- This piece leads a robot's cables up through the grease-filled gearing of its base joint, and keeps the grease away from them.
- Datum: the underside of the base's central boss. Heights are measured up from it, on the joint's axis.
- The base has a 40 mm bore from 0 to 16 mm, with a ramped mouth 2.5 mm deep, and three M4 threads on a 52 mm circle in its underside. The piece goes in from below and stands still.
- Round it turns a 44 mm hollow gear, at up to 870 rpm.
- A 40 × 55 × 8 lip seal in the turntable runs on it at 149 to 157 mm, at up to 160°/s. It is pushed over the upper end against its lip.
- Above the seal the turntable's bore is 46 mm and ends at 168 mm.
- Inside: twelve cables in a 28.5 mm bundle, which twists by ±165°.
- 300 a year.

The seal sets the outside at 40 mm, which leaves 2 mm to the spinning gear. A 34 mm bore gives the cable bundle nearly 3 mm all round to twist in, and leaves a 3 mm wall. C45 gives the lip a steel surface to run on. The whole piece is turned, but turning leaves a fine spiral, which can carry grease under the lip to the cables. So the seal's track, from 145 to 162 mm, is turned 0.2 mm over size and then plunge-ground to 39.96 mm, at Ra 0.2 to 0.5 µm. The wheel goes straight in and covers the whole track, so it leaves no spiral of its own.

A 62 × 3 mm flange closes against the boss and takes the three M4 screws. Just above it, 6 to 9 mm up the bore, lies a groove for an O-ring with a 2 mm cord. The groove floor is 37 mm across, so the cord is squeezed into 1.5 mm. It sits past the ramp, where the bore is full size. The wall under the groove is still 1.5 mm.

The tube ends 165 mm above the boss, 8 mm past the seal. Its tip tapers by 1.5 mm over 3 mm, so that the lip opens instead of folding under when the tube is pushed through.

The model, in OpenSCAD:

```openscad
// Guard tube. z = 0 is the flange's lower face, 3 mm below the underside of the base's boss.

$fn = 96;

CLEARANCE = 4.5;  // M4
LEAD_IN = 0.5;
SEAL_RAMP = [1.5, 3];  // height and length of the ISO 6194-1 lead-in on a shaft that enters a seal against its lip

GUARD_D = 40;
GUARD_BORE = 34;
GUARD_GROOVE_D = 37;  // for the O-ring that keeps the J1 grease in
GUARD_GROOVE_W = 3;
GUARD_GROOVE_Z = 9;
GUARD_PCD = 52;
GUARD_HOLES = 3;
FLANGE_D = 62;
FLANGE_T = 3;
LENGTH = 168;
TRACK_D = GUARD_D - 0.04;  // the seal's track, z = 148 to 165, is plunge-ground to this diameter, Ra 0.2 to 0.5

eps = 0.5;

module guard_profile() {
    bore = GUARD_BORE / 2;
    flange = FLANGE_D / 2;
    track = TRACK_D / 2;
    floor_r = GUARD_GROOVE_D / 2;
    z0 = GUARD_GROOVE_Z;
    z1 = GUARD_GROOVE_Z + GUARD_GROOVE_W;

    polygon([
        // flange
        [bore + LEAD_IN, 0],
        [flange - LEAD_IN, 0],
        [flange, LEAD_IN],
        [flange, FLANGE_T - LEAD_IN],
        [flange - LEAD_IN, FLANGE_T],
        [track, FLANGE_T],
        // O-ring groove
        [track, z0],
        [floor_r, z0],
        [floor_r, z1],
        [track, z1],
        // seal ramp
        [track, LENGTH - SEAL_RAMP[1]],
        [track - SEAL_RAMP[0], LENGTH],
        // bore
        [bore + LEAD_IN, LENGTH],
        [bore, LENGTH - LEAD_IN],
        [bore, LEAD_IN]
    ]);
}

difference() {
    rotate_extrude() guard_profile();

    for (k = [0 : GUARD_HOLES - 1])
        rotate([0, 0, k * 360 / GUARD_HOLES])
            translate([GUARD_PCD / 2, 0, -eps])
                cylinder(d = CLEARANCE, h = FLANGE_T + 2 * eps);
}
```
